Thrust bearing for a spinning lure, threaded on a straight 0.6 mm wire and free to turn and slide.

The wire's axis is the datum. From the front, a rotating brass clevis presses on it: a rolled eye, 1.2 mm outside and up to 0.2 mm off centre, with a flat leg that continues outward from the eye. Behind sits another loose bead with a flat front face 1.9 mm across. Up to 4 mm of wire is free for the part.

Thrust is at most 1.1 N. Friction must stay low, because any torque twists the angler's line. Water and fine grit get in. The part shows, so it should be bright. Assemblers thread 200,000 a year by hand and will not look which way round it goes.

Friction torque grows with contact radius, so the end faces are small: 1.9 mm across. That still covers the 1.2 mm eye when it sits off centre. At a friction coefficient of 0.3 the torque is at most 1.1 × 0.3 × 0.95 = 0.3 N·mm.

From each face the bead widens to 3.3 mm at a 0.5 mm land in the middle. The slope falls away from the clevis's leg, so nothing touches further out. Both ends are alike, and the bead cannot be threaded the wrong way round.

The 0.8 mm bore leaves 0.2 mm over the wire, for free turning with some grit. Length is 3.3 mm.

Brass C360 cuts cleanly and bears fresh water. Each bead is turned, drilled and parted from bar, then tumbled and polished.

The part in CadQuery (millimetres):

```python
"""Bearing bead."""

import cadquery as cq

PASSAGE = 0.8
BEAD_FACE = 1.9
BEARING_L = 3.3
BEARING_D = 3.3
BEARING_LAND = 0.5
BEARING_PROFILE = [(0, BEAD_FACE), ((BEARING_L - BEARING_LAND) / 2, BEARING_D),
                   ((BEARING_L + BEARING_LAND) / 2, BEARING_D), (BEARING_L, BEAD_FACE)]

result = (
    cq.Workplane("XY")
    .polyline([(0, PASSAGE / 2), (BEARING_L, PASSAGE / 2)]
              + [(x, d / 2) for x, d in reversed(BEARING_PROFILE)])
    .close()
    .revolve(360, (0, 0, 0), (1, 0, 0))
)
```
